- Carries the overhung motor of a Roots booster and lines it up with the pump shaft, without adjustment on site.
- Datum: the drive cover's flat face, on the shaft axis; distances count toward the motor.
- Cover: eight M10 threads on 169 mm, the first 22.5° from the vertical. A seal carrier stands on it, with a rim of 111.87 x 9 mm concentric with the shaft, and a 68 mm hub out to 48 mm.
- Motor: NEMA 215TC, spigot 215.9 x 6.35 mm, four 1/2-13 threads on 184.15 mm at 45° to the vertical, spigot face at 209 mm.
- Between them a coupling, 80 mm across, turns from 61 to 175 mm. It must be reachable, and guarded in use.
- Oil pipes of 13.2 mm run straight up and down from the carrier at 30 mm. Leaked oil must run off.
- Load: 77 kg acting at 409 mm, 310 N m; 90 N m of starting torque. The motor turns 48.8 times a second.
- 400 a year.

Alignment comes from two pilots: a 112 mm bore on the carrier's rim and a 215.9 mm recess for the motor. Both are turned in one chucking, so the shafts meet in line. The body is sand cast in iron round one core.

- **Barrel:** 144 mm outside with 15 mm walls, which leaves 17 mm round the coupling.
- **Stiffness:** this sets the wall, since stress is tiny. At the pipe holes, 756 N × 0.379 m over a section modulus of 150 cm³ is 1.9 MPa. I estimate the motor's first rocking mode near 70 Hz, above its 48.8 turns a second, still to be tested.
- **Foot and flange:** 190 mm and 228.6 mm across, both 20 mm thick where the screws pass. The motor's screws are sunk 10 mm into the flange. All screws go in from the side, between the two.
- **Windows:** 84 x 50 mm on both sides give access to the coupling. They lie level with the shaft, where the motor's weight bends the barrel least. Four M5 threads hold guards over them.
- **Pipe holes:** 16 mm, top and bottom. Leaked oil runs off round the lower pipe.

The model, in FreeCAD:

```python
"""Motor adapter."""

import math
import FreeCAD as App
import Part
from FreeCAD import Vector

DRAFT = 1
EDGE_ROUND = 3
LEAD_IN, LEAD_ANGLE = 1, 30
DIAGONALS = (4, 45)  # a square of screws: their number, and the angle of the first
CLEAR = {5: 5.5, 6: 6.6, 8: 9, 10: 11}
HOUSING_END = 191
PLATE_T = 76
PLATE_END = HOUSING_END + PLATE_T
DRIVE_COVER_DEPTH = 73
ADAPTER_THREAD = 10
DRIVE_FACE = PLATE_END + DRIVE_COVER_DEPTH
CARRIER_OD = 112
OILER_AT = 30
OILER_PIPE_CLEAR = 16
ADAPTER_R, ADAPTER_WALL, ADAPTER_FLANGE_AT = 72, 15, 529
ADAPTER_FOOT_D, ADAPTER_FOOT_T, ADAPTER_CIRCLE, ADAPTER_SCREWS = 190, 20, 169, 8
ADAPTER_WINDOW_L, ADAPTER_WINDOW_H, ADAPTER_WINDOW_CORNER = 84, 50, 15
GUARD_AT = 462
GUARD_SCREW_ANGLE = 54
GUARD_THREAD = 5
MOTOR_AT = 549
C_FACE_OD = 228.6
C_PILOT = 215.9
C_CIRCLE = 184.15
C_CLEAR = 14.5
C_RECESS = 6
C_COUNTERBORE = 20
C_BOLT_SUNK = 10
X = Vector(1, 0, 0)


def tan(angle):
    return math.tan(math.radians(angle))


def polar(radius, angle):
    return radius * math.cos(math.radians(angle)), radius * math.sin(math.radians(angle))


def circle_of(diameter, count, start):
    return [polar(diameter / 2, start + 360 * k / count) for k in range(count)]


ADAPTER_HOLES = circle_of(ADAPTER_CIRCLE, ADAPTER_SCREWS, 180 / ADAPTER_SCREWS)
GUARD_WAYS = [Vector(0, a * polar(1, GUARD_SCREW_ANGLE)[0], b * polar(1, GUARD_SCREW_ANGLE)[1]) for a in (-1, 1) for b in (1, -1)]


def turned(*corners):
    """A solid about x from corners (r, x)."""
    points = [Vector(x, r, 0) for r, x in corners]
    return Part.Face(Part.makePolygon(points + points[:1])).revolve(Vector(0, 0, 0), X, 360)


def rims(solid, *corners):
    """The circular edges of a turned solid at corners (r, x)."""
    return [e for e in solid.Edges if isinstance(e.Curve, Part.Circle)
            and any(abs(e.Curve.Radius - r) < 1e-4 and abs(e.Curve.Center.x - x) < 1e-4 for r, x in corners)]


def mouth(d, z, way=1):
    """The two corners of the lead-in at the mouth of a seat that opens toward way."""
    return [(d / 2, z - way * LEAD_IN), (d / 2 + LEAD_IN * tan(LEAD_ANGLE), z)][::way]


def window_outline(y, inset):
    """The rounded rectangle of a window at y, drawn in by inset."""
    corner = ADAPTER_WINDOW_CORNER - inset
    u = ADAPTER_WINDOW_L / 2 - ADAPTER_WINDOW_CORNER
    v = ADAPTER_WINDOW_H / 2 - ADAPTER_WINDOW_CORNER
    arcs = []
    for a, b, start in ((u, v, 0), (-u, v, 90), (-u, -v, 180), (u, -v, 270)):
        ways = [polar(corner, start + turn) for turn in (0, 45, 90)]
        arcs.append([Vector(GUARD_AT - DRIVE_FACE + a + p, y, b + q) for p, q in ways])
    edges = []
    for arc, following in zip(arcs, arcs[1:] + arcs[:1]):
        edges.append(Part.Arc(*arc).toShape())
        edges.append(Part.LineSegment(arc[2], following[0]).toShape())
    return Part.Wire(edges)


def adapter_windows():
    """The cast openings through which the coupling is reached."""
    depth = ADAPTER_R / 2
    outer = window_outline(-(ADAPTER_R + 1), 0)
    inner = window_outline(-(ADAPTER_R + 1) + depth, depth * tan(2 * DRAFT))
    window = Part.makeLoft([outer, inner], True, True)
    return [window, window.mirror(Vector(0, 0, 0), Vector(0, 1, 0))]


def make_motor_adapter():
    flange, seat, inner = ADAPTER_FLANGE_AT - DRIVE_FACE, MOTOR_AT - DRIVE_FACE, ADAPTER_R - ADAPTER_WALL
    middle = Vector(GUARD_AT - DRIVE_FACE, 0, 0)
    # pilots on the seal carrier and takes the NEMA C-face pilot
    adapter = turned((ADAPTER_FOOT_D / 2, 0), (ADAPTER_FOOT_D / 2, ADAPTER_FOOT_T), (ADAPTER_R, ADAPTER_FOOT_T), (ADAPTER_R, flange), (C_FACE_OD / 2, flange),
                     (C_FACE_OD / 2, seat + C_RECESS), *mouth(C_PILOT, seat + C_RECESS)[::-1], (C_PILOT / 2, seat), (inner, seat),
                     (inner, ADAPTER_FOOT_T + inner - CARRIER_OD / 2), (CARRIER_OD / 2, ADAPTER_FOOT_T), *mouth(CARRIER_OD, 0, -1)[::-1])
    adapter = adapter.makeFillet(LEAD_IN, rims(adapter, (ADAPTER_FOOT_D / 2, ADAPTER_FOOT_T)))
    adapter = adapter.makeFillet(EDGE_ROUND, rims(adapter, (ADAPTER_R, ADAPTER_FOOT_T), (ADAPTER_R, flange), (C_FACE_OD / 2, flange)))

    cuts = adapter_windows()
    for y, z in ADAPTER_HOLES:
        cuts.append(Part.makeCylinder(CLEAR[ADAPTER_THREAD] / 2, ADAPTER_FOOT_T, Vector(0, y, z), X))
    for y, z in circle_of(C_CIRCLE, *DIAGONALS):
        cuts.append(Part.makeCylinder(C_CLEAR / 2, seat - flange, Vector(flange, y, z), X))
        cuts.append(Part.makeCylinder(C_COUNTERBORE / 2, C_BOLT_SUNK, Vector(flange, y, z), X))
    # the seal's feed and drain pipes pass here; leaked oil runs off round the lower one
    cuts.append(Part.makeCylinder(OILER_PIPE_CLEAR / 2, ADAPTER_FOOT_D, Vector(OILER_AT, 0, -ADAPTER_FOOT_D / 2)))
    for way in GUARD_WAYS:
        cuts.append(Part.makeCylinder(GUARD_THREAD / 2, 2 * ADAPTER_WALL + 2, middle + way * (inner - 1), way))
    for tool in cuts:
        adapter = adapter.cut(tool)
    return adapter


result = make_motor_adapter()
Part.show(result)
```
